- Seals the joint between a mower's cutting motor and the floor of the plastic cup that holds it. Below the floor is wet grass; above it the space must stay dry.
- The motor is 52 mm in diameter. Its 22 mm centring spigot goes down 2 mm into a hole in the floor.
- Four round seats of 8.6 mm stand on the floor, on a 20 mm radius, 90° apart. They hold the motor's face exactly 2 mm above the floor. M5 screws come up through them.
- Three bosses, 12.6 mm across at the foot, stand on a 35.5 mm radius.
- Vibration at 2,400 rpm; the motor's face may be hot.
- 50,000 a year.

The gap is fixed at 2 mm by the hard seats, which are there to take most of the screws' force; the pad only has to fill the gap under pressure. Solid rubber fails at that, because it keeps its volume. A solid pad 2.5 mm thick is squeezed by only 0.5 mm, or 20%, yet 0.5 mm over the 1,450 mm² under the motor's face drives out about 730 mm³, and the gaps round the seats and the spigot hold only about 120 mm³. The rest must force its way out to the rim, or over the seats, where it holds the motor off them. So the pad is closed-cell EPDM, 3 mm thick: its cells take up the squeeze of 1 mm, a third of its height, at roughly 0.1 N/mm², or 150 N in all, and the seats carry the rest.

The piece is flat, so it is cut from closed-cell EPDM sheet with a steel-rule die. EPDM stands heat and water.

The outside is 55 mm. That covers the motor's whole face and stays about 1.7 mm clear of the three bosses. The 23 mm centre hole passes the spigot. Four 9 mm holes drop over the seats with 0.4 mm of play, so the pad places itself and can't creep onto a seat and tilt the motor. Rubber surrounds every seat, which also stops water that climbs along a screw.

The model, in OpenSCAD:

```openscad
// Motor pad, on the motor's axis. z is the height above the lawn; the cup's floor lies at 97.5.

$fn = 96;

cup_z = [94, 211];
motor_seat_d = 8.6; // the motor is screwed down on four seats, through its pad
motor_d = 52;
motor_screw_r = 20;

outer = motor_d + 3;
inner = 23;
hole = motor_seat_d + 0.4;
z0 = cup_z[0] + 3.5;
z1 = cup_z[0] + 6.5; // closed-cell EPDM, 3 mm free; the seats stop the squeeze at 2 mm

module washer() {
    translate([0, 0, z0])
        linear_extrude(z1 - z0)
            difference() {
                circle(d = outer);
                circle(d = inner);
                for (k = [0:3])
                    rotate(90 * k + 45)
                        translate([motor_screw_r, 0])
                            circle(d = hole);
            }
}

washer();
```
